Battery and controls of a farm cart stand on an open tray, and rain must be kept off them. Two round rails, 33.7 mm in diameter and 440 mm apart, run across the cart with their axes 328 mm above the tray's floor. The tray's front and rear rims lie flush below the rails' outer sides and take 4.8 mm tapping screws, 14 mm above the floor. Fixed side plates stand 1,274 mm apart; each has a window of 389 x 299 mm, which the cloth back of a bag covers from outside. The cart's canopy reaches over the whole tray and takes the falling rain, so that only spray and driven rain are left to the cover, and no water gathers on a level top. From behind, the grower must reach switch and fuses, and lift out a battery 340 mm wide and 161 mm high with its handles. A separate zipped flap closes that access; it is 1,262 mm wide, spans 40 to 275 mm above the floor and needs 20 mm of lap. Twenty covers a year.

The rails already give the shape, so the cover can be one flat panel of coated fabric, 0.5 mm thick, laid over them: up the back, across the top and down the front. It needs no frame and no seams in the top where rain could enter. It is knife cut, as no die pays at 20 a year.

The panel is 1,266 mm wide, which leaves 4 mm to each side plate. It turns round the rails themselves, so the cloth has no sharp crease. Four screws in each rim, 300 mm apart, hold it through 5 mm holes.

The rear has an opening of 1,194 x 195 mm. It follows from the flap's size less 20 mm above and below and 34 mm at each side, and the battery passes through it with 34 mm to spare in height. Its corners are rounded to 20 mm so that the cloth doesn't tear there.

The model, in build123d:

```python
"""Rain cover over the battery and controls, drawn where it sits on the cart: x to the right from the middle, y forward from the rear axle, z up from the ground. The tray's floor is at z = 915."""

import math
from build123d import *

PY = (0, 1, 0)
NY = (0, -1, 0)


def sin(degrees):
    return math.sin(math.radians(degrees))


def cos(degrees):
    return math.cos(math.radians(degrees))


def tan(degrees):
    return math.tan(math.radians(degrees))


def toward(point, length, degrees):
    """The point that lies so far from another, at that angle."""
    return point[0] + length * cos(degrees), point[1] + length * sin(degrees)


def meet(p, a, q, b):
    """Where the line through p at angle a crosses the line through q at angle b."""
    return toward(p, ((q[0] - p[0]) * sin(b) - (q[1] - p[1]) * cos(b)) / sin(b - a), a)


def heading(p, q):
    return math.degrees(math.atan2(q[1] - p[1], q[0] - p[0]))


TUBE = 42.4
TUBE_R = TUBE / 2
POST = 50
POST_X = 665
POST_IN = POST_X - POST / 2
POD_PLATE_T = 3
POD_BEAM = 40
HOOP_TOP = 1239
POD_HALF = POST_IN - POD_PLATE_T
POD_TUBE, POD_TUBE_Y = 33.7, (-376, 64)
POD_TUBE_Z = HOOP_TOP + TUBE_R - 0.5 - POD_TUBE / 2
POD_BEAM_Z = 893
TRAY_T = 2
TRAY_Y = (POD_TUBE_Y[0] - POD_TUBE / 2, POD_TUBE_Y[1] + POD_TUBE / 2)
TRAY_Z = POD_BEAM_Z + POD_BEAM / 2 + TRAY_T
CLOTH = 0.5
FLAP_Z = (955, 1190)
FLAP_LAP = 20
CLOTH_SCREWS = [((x, y, TRAY_Z + 14), way) for y, way in zip(TRAY_Y, (NY, PY)) for x in (-450, -150, 150, 450)]


def route(points, radii=0, close=False):
    """A line through the points, with its corners rounded."""
    points = [Vector(p) for p in points]
    count = len(points)
    corners = range(count) if close else range(1, count - 1)
    radii = radii if isinstance(radii, list) else [radii] * len(corners)
    turns = [] if close else [[points[0]]]
    for k, radius in zip(corners, radii):
        corner = points[k]
        back, on = (points[k - 1] - corner).normalized(), (points[(k + 1) % count] - corner).normalized()
        half = back.get_angle(on) / 2
        middle = corner + (back + on).normalized() * (radius / sin(half) - radius)
        turns.append([corner + back * (radius / tan(half)), middle, corner + on * (radius / tan(half))] if radius else [corner])
    turns.append(turns[0][:1] if close else [points[-1]])
    edges = []
    for turn, following in zip(turns, turns[1:]):
        if len(turn) == 3:
            edges.append(Edge.make_three_point_arc(*turn))
        edges.append(Edge.make_line(turn[-1], following[0]))
    return Wire(edges)


def outline(*corners):
    """A face with these corners, each (u, v) or (u, v, radius)."""
    face = Face(route([c[:2] for c in corners], [c[2] if len(c) > 2 else 0 for c in corners], close=True))
    return face if face.normal_at().Z > 0 else -face


def beside(points, gap):
    """The line that runs so far to the left of this one."""
    lines = [(toward(p, gap, heading(p, q) + 90), heading(p, q)) for p, q in zip(points, points[1:])]
    return [lines[0][0], *(meet(*a, *b) for a, b in zip(lines, lines[1:])), toward(points[-1], gap, lines[-1][1] + 90)]


def band(points, thick, radii):
    """The section of a bent sheet: one face follows the points, the other lies to their left; the radii are the inner ones."""
    lefts = [sin(heading(b, c) - heading(a, b)) > 0 for a, b, c in zip(points, points[1:], points[2:])]
    radii = radii if isinstance(radii, list) else [radii] * len(lefts)
    near = [0, *(radius + thick * left for radius, left in zip(radii, lefts)), 0]
    far = [0, *(radius + thick * (not left) for radius, left in zip(radii, lefts)), 0]
    return outline(*[(*p, r) for p, r in zip(points, near)], *[(*p, r) for p, r in zip(beside(points, thick), far)][::-1])


def bores(d, length, *axes):
    """Round cutters, each centred on a point and lying along a direction."""
    return [Solid.make_cylinder(d / 2, length, Plane(origin=Vector(at) - Vector(way).normalized() * length / 2, z_dir=way)) for at, way in axes]


(back, front), top = TRAY_Y, POD_TUBE_Z + POD_TUBE / 2
with BuildPart() as cover:
    with BuildSketch(Plane.YZ):
        add(band([(back, TRAY_Z), (back, top), (front, top), (front, TRAY_Z)], CLOTH, POD_TUBE / 2))
    extrude(amount=POD_HALF - 4, both=True)
    add(bores(5, 10, *CLOTH_SCREWS), mode=Mode.SUBTRACT)
    with BuildSketch(Plane.XZ.offset(-back)):  # behind the flap: battery, isolator and fuses are reached here
        with Locations((0, sum(FLAP_Z) / 2)):
            RectangleRounded(2 * (POD_HALF - 2 * FLAP_LAP), FLAP_Z[1] - FLAP_Z[0] - 2 * FLAP_LAP, 20)
    extrude(amount=5, both=True, mode=Mode.SUBTRACT)

result = cover.part
```
